- Closes the front window of a robot's round cast-iron base, and is taken off for access to the wiring.
- Seat: part of a cylinder of radius 202 mm, 70° wide and 160 mm high, sunk in the wall. The wall outside it stands at radius 208 or more.
- Window in that seat: 54° wide and 120 mm high, central.
- Four M5 tapped holes in the seat: 31.5° to each side of the middle, 10 mm from its top and bottom edges.
- Pressure: air inside, up to 20 mbar. It must seal with a bead of liquid gasket.
- Overspray and solvent outside; the surface gets wiped and painted.
- 300 a year.

Air at 20 mbar on a window of about 190 × 120 mm pushes with only 46 N, so thin sheet will do. I take 2 mm DC01 steel, laser cut flat with its holes and then rolled to an inside radius of 202. A casting or a milled shell would buy nothing here.

- The plate is 157 mm high and spans 69.2°. That leaves about 1.5 mm all round in its seat, for the cut and the rolling to vary.
- It overlaps the window by 18.5 mm above and below and by about 27 mm at each side, a wide land for the gasket bead.
- Four 5.5 mm holes take the M5 screws.
- Its outer face is at radius 204, at least 4 mm inside the wall, so the edge is sheltered from knocks.

The model, in CadQuery:

```python
"""Front plate. z is the axis of the seat's cylinder and points up, from 22 mm below the seat's lower edge; x points out through the plate's middle."""

import math
import cadquery as cq

CLEARANCE = {3: 3.4, 4: 4.5, 5: 5.5, 6: 6.6, 8: 9, 10: 11, 12: 13.5}

FRONT_R, FRONT_T, FRONT_ANGLE, FRONT_Z = 202, 2, 35, (22, 182)  # the seat's radius, the plate's thickness, and the seat's half angle and ends
FRONT_SCREW_ANGLE, FRONT_SCREW_Z = 31.5, (FRONT_Z[0] + 10, FRONT_Z[1] - 10)
FRONT_PLATE_ANGLE, FRONT_PLATE_Z = FRONT_ANGLE - 0.4, (FRONT_Z[0] + 1.5, FRONT_Z[1] - 1.5)


def polar(r, angle):
    return r * math.cos(math.radians(angle)), r * math.sin(math.radians(angle))


front = (
    cq.Workplane("XY", origin=(0, 0, FRONT_PLATE_Z[0]))
    .moveTo(*polar(FRONT_R, -FRONT_PLATE_ANGLE))
    .lineTo(*polar(FRONT_R + FRONT_T, -FRONT_PLATE_ANGLE))
    .threePointArc((FRONT_R + FRONT_T, 0), polar(FRONT_R + FRONT_T, FRONT_PLATE_ANGLE))
    .lineTo(*polar(FRONT_R, FRONT_PLATE_ANGLE))
    .threePointArc((FRONT_R, 0), polar(FRONT_R, -FRONT_PLATE_ANGLE))
    .close()
    .extrude(FRONT_PLATE_Z[1] - FRONT_PLATE_Z[0])
)

screw_holes = (
    cq.Workplane("YZ", origin=(FRONT_R - FRONT_T, 0, 0))
    .pushPoints([(0, z) for z in FRONT_SCREW_Z])
    .circle(CLEARANCE[5] / 2)
    .extrude(2 * FRONT_T)
)
for side in (-1, 1):
    front = front.cut(screw_holes.rotate((0, 0, 0), (0, 0, 1), side * FRONT_SCREW_ANGLE))

result = front
```
